In a small synchronous motor, this piece leads the flux of a coil to one side of a ten-pole magnet rotor, 7 mm across and 3 mm high, which must start from rest and run counterclockwise seen from above. From the rotor's axis, the coil's tunnel is centred at x = 12.5, runs along y for 10 mm, and is 3.28 mm wide and 2.08 mm high at its tight end; it is shared with a second piece that lies on top, enters from +y and has its poles at 54° and 126°. Two 1.5 mm studs at (3, -7.35) and (12, -7.35) hold this one. It works at 50 Hz and -10 to 50 °C in a housing that is not sealed, and 100,000 are needed a year.

The second piece has its poles at 54° and 126°, so these go to -54° and -126°. Each pair is two pole pitches apart and so meets like magnet poles; across the pairs it is three pitches, which meets opposite ones.

Half the tunnel's height leaves room for 1 mm sheet. The leg is 3.2 mm wide and runs the coil's full length, so the two pieces overlap over 10 mm and the flux crosses easily.

Each pole face is cut slanting. The gap to the magnet falls from about 0.7 to 0.4 mm in the running direction, so the rotor rests off its dead point and has something to start from.

Low-carbon steel DC01 serves as the soft iron, and a progressive die pierces and blanks it flat. The corners are rounded by 0.5 mm for the die's sake. Zinc plating keeps rust out of the narrow gap. Two 1.6 mm holes take the studs.

The model, in FreeCAD:

```python
"""Lower lamination."""

from math import cos, radians, sin
import FreeCAD as App
import Part
from FreeCAD import Vector

POLES = 10
MAGNET_D = 7
AIR_GAP = (0.45, 0.85)
IRON_T = 1
IRON_W = 9.5
LEG_W = 3.2
COIL_X = 12.5
STUDS, STUD_D = ((3, 7.35), (12, 7.35)), 1.5
COIL_L = 10


def polar(r, angle):
    return r * cos(radians(angle)), r * sin(radians(angle))


def lamination_outline(side):
    """Leg, arm and two pole teeth, under which the air gap narrows in the running direction, so that the rotor parks ahead of its dead point."""
    narrow, wide = (MAGNET_D / 2 + gap for gap in AIR_GAP)
    lead, trail = (narrow, wide)[::side]
    first, second, half, back = 90 + 360 / POLES, 90 - 360 / POLES, 16, 6.3
    near, far, arm = COIL_X - LEG_W / 2, COIL_X + LEG_W / 2, COIL_L / 2 + 0.2
    corners = [(near, -COIL_L / 2), (far, -COIL_L / 2), (far, IRON_W), (-0.5, IRON_W), polar(7.4, first + half), polar(lead, first + half), polar(trail, first - half),
               polar(back, first - half), polar(back, second + half), polar(lead, second + half), polar(trail, second - half), (6, arm), (near, arm)]
    return [Vector(x, side * y, 0) for x, y in corners]


side = -1

outline = lamination_outline(side)
plate = Part.Face(Part.makePolygon(outline + outline[:1])).extrude(Vector(0, 0, IRON_T))
upright = [edge for edge in plate.Edges if edge.BoundBox.ZLength > IRON_T / 2]
plate = plate.makeFillet(IRON_T / 2, upright)

holes = [Part.makeCylinder((STUD_D + 0.1) / 2, IRON_T + 2, Vector(x, side * y, -1)) for x, y in STUDS]
result = plate.cut(holes)
Part.show(result)
```
